Two of these sit face to face on a servo motor's shaft, one turned over, and each carries a row of eight magnets; that makes 20,000 a year. The shaft's seat is 20.03 mm across, and each hub has 28 mm of its length. The magnets are arcs of 39°, 28 mm long and 3.25 mm thick, with an inner radius of 16.05 mm, glued on. The two rows must stand 7.5° apart to cancel the motor's cogging. Each hub passes on half of an 11.7 Nm peak, conducts the magnets' flux, and turns at 6,000 rpm, where every magnet pulls outward with 57 N.

The flux in the hub hardly changes as it turns, so it need not be laminated. Pressed and sintered iron powder gives the outline and end features in one stroke, with only the bore reamed afterwards to 20 mm. The 0.03 mm press on the shaft carries the torque.

The body is 32 mm across, which leaves 0.05 mm for glue under the magnets. Between them stand eight ribs 1.5 mm wide and 0.8 mm high, which set the spacing in the 6° gaps.

The angle between the rows is built in. One end face has a dog 2.6 mm across and 1.2 mm high at 13 mm radius, and a pocket 0.05 mm wider placed 7.5° off the opposite side. When a second hub is turned over and pushed up, each dog enters the other's pocket only at that offset, so both rows use one die. Both ends of the bore have a lead-in for pressing.

CAD program (CadQuery, mm):

```python
"""Rotor hub. Carries one row of magnets. Its dog and pocket take those of its twin, which is turned over."""

from math import cos, radians, sin
import cadquery as cq

STACK_L = 56
POLES, SKEW = 8, 7.5
CORE_OD = 32
CORE_BORE = 20
RIB_W = 1.5
RIB_H = 0.8
DOG_R, DOG_ANGLE, DOG_D, DOG_H, DOG_PLAY, DOG_DRAFT = 13, 90, 2.6, 1.2, 0.05, 12
HUB_LEAD, HUB_LAND = 0.4, 0.2  # the bore's lead-in, and the flat that it ends in
PACK_L = STACK_L / 2


def polar(r, angle):
    return r * cos(radians(angle)), r * sin(radians(angle))


def rotor_body():
    """A disc with a rib between each two magnets."""
    ribs = (
        cq.Workplane("XY")
        .polarArray(CORE_OD / 2, 180 / POLES, 360, POLES)
        .rect(2 * RIB_H, RIB_W)
        .extrude(PACK_L)
        .edges("|Z")
        .fillet(0.5)
    )
    return cq.Workplane("XY").circle(CORE_OD / 2).extrude(PACK_L).union(ribs)


bore_d = CORE_BORE

# The flux in the hub hardly changes, so solid sintered iron serves
bore, land = bore_d / 2, CORE_BORE / 2 + HUB_LAND
lead = [(land + HUB_LEAD, 0), (land, HUB_LEAD), (bore, HUB_LEAD)]
bore_cut = (
    cq.Workplane("XZ")
    .polyline([(0, 0), *lead, *[(r, PACK_L - z) for r, z in lead[::-1]], (0, PACK_L)])
    .close()
    .revolve(360, (0, 0, 0), (0, 1, 0))
)
dog = (
    cq.Workplane("XY", origin=(*polar(DOG_R, DOG_ANGLE), PACK_L))
    .circle(DOG_D / 2)
    .extrude(DOG_H, taper=DOG_DRAFT)
)
pocket = (
    cq.Workplane("XY", origin=(*polar(DOG_R, SKEW - DOG_ANGLE), PACK_L))
    .circle((DOG_D + DOG_PLAY) / 2)
    .extrude(-(DOG_H + 0.2), taper=DOG_DRAFT)
)

result = rotor_body().cut(bore_cut).union(dog).cut(pocket)
```
